- Holds up the thin plastic top of a driverless truck's body when somebody sits on it. One stands left and one right; design the right one so that it also serves turned over.
- Datum: front edge of the steel deck plate, on the truck's middle. x runs outward, y forward.
- The deck plate's edge is 12 mm thick and free for joining from x = 56 to 340.
- The plastic top falls 1.5° toward the front. Leave about 1 mm under it.
- A light sits under the top's front outer corner, from a radius of 95 outward about x = 226, y = 144. Stay inside that.
- Load: 1,000 N on the front end, shared across its width.
- Two cable mounts with M4 screws hang below, at x = 130 and 220, y = 14.
- Indoors. 400 a year.

The load hangs off one edge, so this is a cantilever, and it should reach well under the top without much weight. I cut a closed frame from 10 mm S235 by laser: 244 wide, 198 long, with bars 28 wide. It is welded to the deck plate's edge, whose 12 mm takes the 10 mm frame.

With 1,000 N on the middle of the front bar, the moment where the side bars leave the rear one is 1,000 x 156 = 156,000 N mm. Two bars of 28 x 10 have a section modulus of 933 mm³, so they see 167 MPa against 235 at yield.

The front outer corner is rounded to 70, which leaves 19 mm to the light; a square corner would leave only 3. The M4 holes are tapped in the rear bar, close to the weld, where the bending is spread over the full width. A flat, unhanded shape lets one cut part serve both sides.

The part in CadQuery (millimetres):

```python
"""Cover bearer, drawn from the brief's datum at half its thickness; forward is -y here."""

import cadquery as cq


def grid(xs, ys):
    return [(x, y) for x in xs for y in ys]


HOOP_Y = 335
BEARER_T = 10
BEARER_X = (56, 300)
BEARER_FRONT = 140
BEARER_RIM = 28
BEARER_TIES = grid((130, 220), [-BEARER_RIM / 2])

DOUBLER_Y = HOOP_Y + 3

(inner, outer), front, rim = BEARER_X, BEARER_FRONT - DOUBLER_Y, BEARER_RIM

plate = (
    cq.Workplane("XY", origin=(inner, front, 0))
    .box(outer - inner, -front, BEARER_T, centered=(False, False, True))
    .edges("|Z and <X and <Y").fillet(10)
    .edges("|Z and >X and <Y").fillet(70)
)

window = (
    cq.Workplane("XY", origin=(inner + rim, front + rim, 0))
    .box(outer - inner - 2 * rim, -front - 2 * rim, BEARER_T, centered=(False, False, True))
    .edges("|Z and <X").fillet(12)
    .edges("|Z and >X and >Y").fillet(12)
    .edges("|Z and >X and <Y").fillet(70 - rim)
)

result = (
    plate.cut(window)
    .faces(">Z").workplane(origin=(0, 0, 0))
    .pushPoints(BEARER_TIES)
    .hole(4)
)
```
